This part closes the front of a small DC servo motor, carries its front bearing and is the face that the robot's adapter bolts to. Measure rearward from that mounting face.

- Adapter: a 25.4 mm bore right through its 6 mm floor, and four M4 screws on a 38.5 mm circle at 45, 135, 225 and 315 degrees, entering 6 mm. Two spare M4 holes go on the same circle at 0 and 180 degrees.
- Steel motor tube: 50 mm bore with a 0.5 mm chamfer, 57 mm outside, starting at 6.5 mm.
- Ball bearing, 22 × 7 mm, from 2.5 to 9.5 mm. It must slide; a wave washer in the 1.5 mm ahead of it pushes it rearward.
- An 8 mm shaft runs through.
- Two M3 tie bolts at 21.5 mm radius, at 90 and 270 degrees, 1,200 N each. Their heads, 5 × 1.8 mm, bear at 2.5 mm.

Peak torque is 2.8 N m, and the bearing carries 83 N. We need 500 a year.

Everything here hangs on the bearing running true to the tube. So the part is turned from 6061-T6 bar, with the bearing pocket, rear spigot and shoulder cut in one chucking.

The pocket is 22.015 mm, so the 22 mm bearing slides. Its floor lies 1 mm behind the mounting face, which leaves the washer its 1.5 mm. The pilot, 25.37 mm across and 2.5 mm high, backs that floor to 3.5 mm. A 9 mm hole clears the shaft by 0.5 mm all round.

The spigot is 49.97 mm and 3 mm long. The 53 mm neck bears on the tube between 51 and 53 mm. Two bolts at 1,200 N hold 2,400 × 0.15 × 26 mm = 9.4 N m there by friction, over three times the peak. Their heads sit in 2.5 mm counterbores, 0.7 mm below the face, so the adapter lies flat. The M4 holes run right through, which gives more thread than the screws use.

The model, in build123d:

```python
"""End shield."""

from math import cos, radians, sin
from build123d import *

NECK_L = 6.5
LEAD_IN, EDGE = 0.5, 0.3
SPIGOT_PLAY = 0.03
CLEARANCE_HOLE = {2: 2.4, 3: 3.4, 4: 4.5}
COUNTERBORE_D = 6
MAIN_D = 22
FRONT_SEAT_D = MAIN_D + 0.015
NECK_D = 53
PILOT_D, PILOT_L, MOUNT_PCD = 25.4, 2.5, 38.5
MOUNT_ANGLES, SPARE_ANGLES = (45, 135, 225, 315), (0, 180)
TUBE_BORE = 50
SPIGOT_L = 3
SPIGOT_D = TUBE_BORE - SPIGOT_PLAY
SHIELD_L = NECK_L + SPIGOT_L
POCKET_Z, SHAFT_HOLE = 1, 9
TIE_R = 21.5
TIE_ANGLES = (90, 270)
TIE_SEAT = 2.5
SHIELD_OUT = [(PILOT_D - SPIGOT_PLAY, -PILOT_L, LEAD_IN), (PILOT_D - SPIGOT_PLAY, 0), (NECK_D, 0, EDGE),
              (NECK_D, NECK_L), (SPIGOT_D, NECK_L), (SPIGOT_D, SHIELD_L, LEAD_IN)]
SHIELD_IN = [(SHAFT_HOLE, -PILOT_L), (SHAFT_HOLE, POCKET_Z), (FRONT_SEAT_D, POCKET_Z), (FRONT_SEAT_D, SHIELD_L, LEAD_IN)]


def polar(radius, angle):
    return radius * cos(radians(angle)), radius * sin(radians(angle))


def circle_of(radius, angles):
    return [polar(radius, angle) for angle in angles]


def chamfered(contour):
    """A turned contour as (radius, z) points, with its chamfers worked out."""
    corners, points = [Vector(d / 2, z) for d, z, *_ in contour], []
    for k, (_, _, *size) in enumerate(contour):
        here = corners[k]
        if not size:
            points.append(here)
            continue
        for neighbour in (corners[k - 1], corners[(k + 1) % len(corners)]):
            points.append(here + (neighbour - here).normalized() * size[0])
    return [(point.X, point.Y) for point in points]


def section_points(outside, inside=None):
    """The closed half section of a turned piece: rearward along the outside, forward along the bore."""
    inside = inside or [(0, outside[0][1]), (0, outside[-1][1])]
    return chamfered(outside + inside[::-1])


def half_section(outside, inside=None):
    with BuildSketch(Plane.XZ) as section:
        with BuildLine():
            Polyline(section_points(outside, inside), close=True)
        make_face()
    return section.sketch


def on_face(radius, angles, z, facing=1):
    """Planes on a bolt circle of an end face that looks rearward (1) or forward (-1)."""
    return [Plane((x, y, z), x_dir=(1, 0, 0), z_dir=(0, 0, facing)) for x, y in circle_of(radius, angles)]


with BuildPart() as shield:
    revolve(half_section(SHIELD_OUT, SHIELD_IN), Axis.Z)
    with Locations(*circle_of(MOUNT_PCD / 2, MOUNT_ANGLES + SPARE_ANGLES)):
        Hole(4 / 2)
    with Locations(*on_face(TIE_R, TIE_ANGLES, 0, -1)):
        CounterBoreHole(CLEARANCE_HOLE[3] / 2, COUNTERBORE_D / 2, TIE_SEAT)

result = shield.part
```
